This plate turns a wafer scriber's chuck by 90° between two stops and holds the chuck, Ø112 mm with a lapped, PTFE-coated underside, at any angle by vacuum (0.08 N/mm²) while the diamond drags with 1 N up to 50 mm off centre. Heights count from its underside, which slides on a washer of Ø110 mm: a pivot bush Ø24 mm at 0 to 8; a wave washer and a Ø29 mm ring nut above it, up to 13.5; round these a centring ring Ø40 mm, seated at 8 to 16 and standing up to 19 in the chuck's recess, with two opposite 3.5 mm vacuum ports, 3.5 mm below its seat's top; the chuck at 16. A Ø6 mm stop pin stands in the rim at height 9, from radius 48 mm outward, and opposite it two M3 screws, 31° either side, hold a band at height 5.5; 40 a year.

The chuck must stay where it was turned, so the top face is a vacuum clamp. Two ring grooves, 4 mm wide at radii 26 and 40 mm, and the Ø40 centre pull with (1,257 + 2π × 66 × 4) × 0.08 = 233 N. Even at a friction of 0.05 and the smallest contact radius, 20 mm, that holds 230 N·mm; the diamond asks 50.

A slot across the plate feeds both grooves. It is 6 mm deep, because the ring's ports reach 5.25 mm down. Outside the last groove a land of 14 mm seals. The holes in the rim lie below the ring grooves and end outside them, so no air leaks in.

Top, rim, bush seat and ring seat are turned in one chucking, so that chuck and pivot share an axis. The top is then lapped, and the aluminium hard anodised against wear from the turning chuck.

The part in CadQuery (millimetres):

```python
"""Index plate. The vacuum in its grooves holds the chuck down, and so keeps its rough alignment"""

import math
import cadquery as cq

PITCH = {2: 0.4, 2.5: 0.45, 3: 0.5, 4: 0.7, 5: 0.8, 6: 1}
REAMER_ROOM = 0.6
DOWEL_PRESS = 0.02
DISC_TOP = 169
PIVOT_BUSH_D = 24
THRUST_T = 1
CHUCK_D, CHUCK_T, CHUCK_TOP = 112, 9, 195
INDEX_LOW, INDEX_TOP = DISC_TOP + THRUST_T, CHUCK_TOP - CHUCK_T
INDEX_WEB = 8
SPIGOT_D = 40
VACUUM_GROOVE, VACUUM_SLOT = (4, 2), (79, 6)  # a size across and a depth
GROOVE_RADII = (26, 40)
BAND_ANGLE = 225
BAND_SCREW_Z = 175.5
BAND_SCREWS = 31
STOP_Z = 179
STOP_PIN_ANGLE = 45
PIN_D = 6
STOP_PIN_IN = 48


def radial(angle, radius=1, z=0):
    return cq.Vector(radius * math.cos(math.radians(angle)), radius * math.sin(math.radians(angle)), z)


def about(half, middle=0):
    return middle - half, middle + half


def rod(d, length, way, start):
    return cq.Workplane(cq.Plane(origin=start, normal=way)).circle(d / 2).extrude(length)


def tap(size, depth, way, mouth):
    """Blind threads; the core drill goes three pitches deeper."""
    core = rod(size - PITCH[size], depth + 3 * PITCH[size], way, mouth)
    return rod(size, depth, way, mouth).union(core)


top, (width, depth) = INDEX_TOP - INDEX_LOW, VACUUM_GROOVE
upper = cq.Workplane("XY", origin=(0, 0, top))

plate = cq.Workplane("XY").circle(CHUCK_D / 2).circle(PIVOT_BUSH_D / 2).extrude(top)
plate = plate.cut(upper.circle(SPIGOT_D / 2).extrude(INDEX_WEB - top))
for radius in GROOVE_RADII:
    plate = plate.cut(upper.circle(radius + width / 2).circle(radius - width / 2).extrude(-depth))
plate = plate.cut(upper.slot2D(VACUUM_SLOT[0] + width, width).extrude(-VACUUM_SLOT[1]))
plate = plate.cut(
    rod(
        PIN_D - DOWEL_PRESS,
        CHUCK_D / 2 - STOP_PIN_IN + REAMER_ROOM,
        radial(STOP_PIN_ANGLE) * -1,
        radial(STOP_PIN_ANGLE, CHUCK_D / 2, STOP_Z - INDEX_LOW),
    )
)
for angle in about(BAND_SCREWS, BAND_ANGLE):
    plate = plate.cut(tap(3, 8, radial(angle) * -1, radial(angle, CHUCK_D / 2, BAND_SCREW_Z - INDEX_LOW)))

result = plate
```
